Each removable outer wing of an aircraft needs a second rib 70 mm outboard of its root rib, which holds the wing's shape and the far end of a steadying pin. From the section's nose and its inside bottom, a 63 mm carbon spar crosses at 227 mm back and 43 mm up, the 19.8 mm pin at 557 mm back and 23 mm up, and a 5 mm servo lead near 343 mm back and 47 mm up; the section is 717 mm long and about 89 mm high inside, with a seam tape over its first 11 mm and a glue bead in its last 8. The pin presses with about 170 N at 3.8 g, and yearly need is 120.

170 N on the pin is 170 / (19.8 × 4 mm), or about 2 MPa, so 4 mm aircraft plywood is ample, and the laser cuts profile and holes in one go. The profile sits a glue line inside the skins. It starts 14 mm behind the nose, clear of the seam tape, and ends 22 mm before the trailing edge, clear of the bead.

The two bores do the locating. The spar's is 63.4 mm, which leaves a gap for glue. The pin's is 20.1 mm, closer, because the pin sets the wing's angle.

Four more holes lighten the rib, two of 40 mm and two smaller ones behind them. The servo lead passes through the first of the smaller pair, so it needs no hole of its own.

CAD program (CadQuery, mm):

```python
"""Wing rib B, the left wing's, placed on the aircraft as it stands on the ground.

The rib's sketch has X aft from the centre wing's leading edge, about 3 mm ahead of this section's nose,
and its heights from the plane of the lift booms, 69 mm below this section's inside bottom.
"""

from math import cos, pi, radians, sin, sqrt, tan
import cadquery as cq

NOSE_UP, BOOM_HEIGHT = 1.75, 832
UPPER, LOWER = LEVELS = (1, -1)
BOND = 0.15
WING_X = 1640
WING_UNDER = 68
CHORD = 725
INCIDENCE = 2
EDGE = 0.6
LOWER_SKIN = 0.9
SEAM_Y, SEAM_PLAY = 1330, 1
PANEL = [(SEAM_Y, 0, CHORD), (3000, 60, 595)]
WING_Z = WING_UNDER + LOWER_SKIN + EDGE + CHORD * sin(radians(INCIDENCE))
WING = cq.Plane(
    origin=(0, WING_Z, 0),
    xDir=(cos(radians(INCIDENCE)), -sin(radians(INCIDENCE)), 0),
    normal=(0, 0, 1),
)  # chord plane, where the skins part
SPAR_X = 230
SPAR_Z = 112
SLEEVE_D = 63
PIN_X = 560
PIN_Z = 92
PIN_D = 20
PLY = 4
TUBE_PLAY = 0.4
NOSE_LAP = 11
LOOM_X = 370
PANEL_Y = SEAM_Y + SEAM_PLAY
RIB_Y = PANEL_Y + 70
CORE_NOSE = NOSE_LAP + 3
FIT = 0.1


def wing_row(y):
    """Leading edge and trailing edge at Y."""
    root, knee = PANEL
    share = (y - root[0]) / (knee[0] - root[0])
    return [a + (b - a) * share for a, b in zip(root[1:], knee[1:])]


def wing_surface(y, level, t):
    """The inner face of a wing skin, about the chord plane: t runs from 0 at the nose to 1 at the trailing edge. NACA 4412 above, flat below."""
    nose, tail = wing_row(y)
    chord, u = tail - nose, t * t
    if level == UPPER:
        thickness = 0.6 * (0.2969 * t - 0.126 * u - 0.3516 * u**2 + 0.2843 * u**3 - 0.1036 * u**4)
        high = thickness + 0.04 * (1 - ((u - 0.4) / (0.4 if u < 0.4 else 0.6)) ** 2)
    else:
        high = (1 - u) * tan(radians(INCIDENCE)) * sin(min(t / 0.33, 1) * pi / 2)
    return cq.Vector(nose + chord * u, level * (chord * high + EDGE * sin(min(t / 0.33, 1) * pi / 2)))


def wing_point(y, level, t, out=0.0):
    """The same, moved out along the normal in the plane Y."""
    around = wing_surface(y, level, t + 1e-4) - wing_surface(y, level, t - 1e-4)
    point = wing_surface(y, level, t) + cq.Vector(-around.y, around.x).normalized() * (level * out)
    return point if t else cq.Vector(point.x, 0)


def wing_curve(y, level, out=0.0):
    return [WING.toWorldCoords(wing_point(y, level, k / 24, out)) for k in range(25)]


def rib_middle(y, x):
    """Middle Z and height of the room inside the wing."""
    nose, tail = wing_row(y)
    t = sqrt((x - nose) / (tail - nose))
    top, bottom = (WING.toWorldCoords(wing_surface(y, level, t)).y for level in LEVELS)
    return (top + bottom) / 2, top - bottom


def make_panel_rib(y):
    nose, tail = wing_row(y + PLY)
    front, end = wing_row(y)[0] + CORE_NOSE, tail - 22

    rounds = [(SPAR_X, SPAR_Z, SLEEVE_D + TUBE_PLAY), (PIN_X, PIN_Z, PIN_D + FIT)]
    for x in [nose + 55, 294, LOOM_X - 24, LOOM_X + 24 + 4]:
        z, high = rib_middle(y, x)
        wired = x > 300
        rounds.append((x, z + 6 * wired, min(round(high) - (48 if wired else 24), 40)))

    plane = cq.Workplane("XZ", origin=(WING_X, -y, 0))
    up, down = (wing_curve(y + PLY, level, -BOND) for level in LEVELS)
    knots = list(range(len(up)))
    section = (
        plane.spline(down, parameters=knots)
        .lineTo(up[-1].x, up[-1].y)
        .spline(up[::-1], parameters=knots)
        .close()
        .extrude(PLY)
    )

    # The wing's section, cut back for the nose tape.
    rib = section.intersect(
        plane.moveTo((front + end) / 2, WING_Z).rect(end - front, 400).extrude(PLY)
    )
    for x, z, d in rounds:
        rib = rib.cut(plane.moveTo(x, z).circle(d / 2).extrude(PLY))
    return rib


result = (
    make_panel_rib(RIB_Y)
    .rotate((0, 0, 0), (0, 1, 0), NOSE_UP)
    .translate((0, 0, BOOM_HEIGHT))
)
```
